Background: the feed hopper of a chipper widens toward its mouth. This part closes it on top and carries the stop button's housing.

Positions run up the roof from the narrow end, on the centre line.
- It lies on the side walls' top edges, which rise at 19 degrees to the floor. The walls are 168 mm apart outside at the narrow end, where a flange is welded on, and 335 mm apart 536 mm further along the floor.
- Curtain rail: welded underneath at 555.
- Button housing: 54 mm wide, standing on top from 511 to 554 and jutting out past the mouth edge to 594, across the line of any lip there.
- M4 screws: two for its lid at 497, ±18; two for cable clips at 60 and 340, 11 mm to one side.

People reach across the mouth edge, so it must not be sharp. The button is pressed with up to 50 N. Rain and thrown chips. 2,000 a year.

Thrown chips and a 50 N press are light loads, so 1.5 mm S235 is enough, laser cut and folded on the brake. It is welded to the walls and coated with the hopper.

The sheet is a taper 556 mm long, 168 mm wide at the flange and 332 mm at the mouth, following the walls' outsides. At the mouth its edge turns up 90 degrees with a 3 mm inside radius and stands 13 mm above the sheet. This puts a rounded bend where hands and branches pass, and stiffens the edge. The lip's free corners are rounded to 4 mm.

The lip is interrupted for 60 mm in the middle, which leaves 3 mm on each side of the 54 mm button housing. Four 4.5 mm holes take the M4 screws and are cut with the outline.

CAD program (CadQuery, mm):

```python
"""Upper roof."""

from math import atan, atan2, cos, degrees, radians, sin, sqrt, tan
import cadquery as cq

SHEET, PLATE = 1.5, 4  # stock thicknesses
SHEET_R = 3  # inside radius of a bend in sheet
M4_CLEAR = 4.5
JOINT_AT, MOUTH_AT = 338, 886
WAIST, MOUTH = (168, 169), (335, 353)  # outside width, height
HANDLE_D = 30
HANDLE_W = 360
LIP = 10
ROOF_L = 556
BOX_W, BOX_H, BOX_L, BOX_HEEL, BOX_OUT, BOX_TILT = 54, 44, 58, 75, 33, 10
LID_FOOT = 20
LID_PITCH = 36
CLIP_HOLE = 11
ROOF_CLIPS = (340, 60)

BEND = SHEET_R + SHEET
WAIST_AT = JOINT_AT + PLATE
UPPER_L = MOUTH_AT - sqrt((HANDLE_D / 2) ** 2 - ((HANDLE_W - MOUTH[0]) / 2) ** 2) - WAIST_AT
UPPER_SLOPE = degrees(atan((MOUTH[1] - WAIST[1]) / UPPER_L))
BOX_SOLE = (BOX_HEEL - BOX_OUT) / cos(radians(BOX_TILT))
BOX_BACK = (BOX_HEEL - BOX_L, BOX_H + BOX_SOLE * sin(radians(BOX_TILT)))
LID_ANGLE = degrees(atan2(BOX_BACK[1], BOX_BACK[0])) - BOX_TILT
LID_SETBACK = BEND * tan(radians(LID_ANGLE / 2))
LID_AT = ROOF_L - 2 - BOX_SOLE - LID_SETBACK
CLIP_SCREWS = [(x, CLIP_HOLE) for x in ROOF_CLIPS]
LID_SCREWS = [(LID_AT - LID_FOOT + 8, y) for y in (-LID_PITCH / 2, LID_PITCH / 2)]

# The plate on a trough's sloping edges
start = SHEET * tan(radians(UPPER_SLOPE))
near, half = [
    (WAIST[0] + (MOUTH[0] - WAIST[0]) * x * cos(radians(UPPER_SLOPE)) / UPPER_L) / 2
    for x in (start, ROOF_L)
]
notch = BOX_W / 2 + 3

plate = (
    cq.Workplane("XY")
    .polyline([
        (start, -near),
        (ROOF_L, -half),
        (ROOF_L, -notch),
        (ROOF_L - 2, -notch),
        (ROOF_L - 2, notch),
        (ROOF_L, notch),
        (ROOF_L, half),
        (start, near),
    ])
    .close()
    .extrude(SHEET)
)
screws = (
    cq.Workplane("XY")
    .pushPoints(CLIP_SCREWS + LID_SCREWS)
    .circle(M4_CLEAR / 2)
    .extrude(SHEET)
)
plate = plate.cut(screws)

# A bend and a plain flange on each side of the notch
c45 = cos(radians(45))
lip = (
    cq.Workplane("XZ", origin=(0, half, 0))
    .moveTo(ROOF_L, 0)
    .threePointArc((ROOF_L + BEND * c45, BEND - BEND * c45), (ROOF_L + BEND, BEND))
    .lineTo(ROOF_L + BEND, BEND + LIP)
    .lineTo(ROOF_L + SHEET_R, BEND + LIP)
    .lineTo(ROOF_L + SHEET_R, BEND)
    .threePointArc((ROOF_L + SHEET_R * c45, BEND - SHEET_R * c45), (ROOF_L, SHEET))
    .close()
    .extrude(half - notch)
    .edges("|X")
    .fillet(4)
)

result = plate.union(lip).union(lip.mirror("XZ"))
```
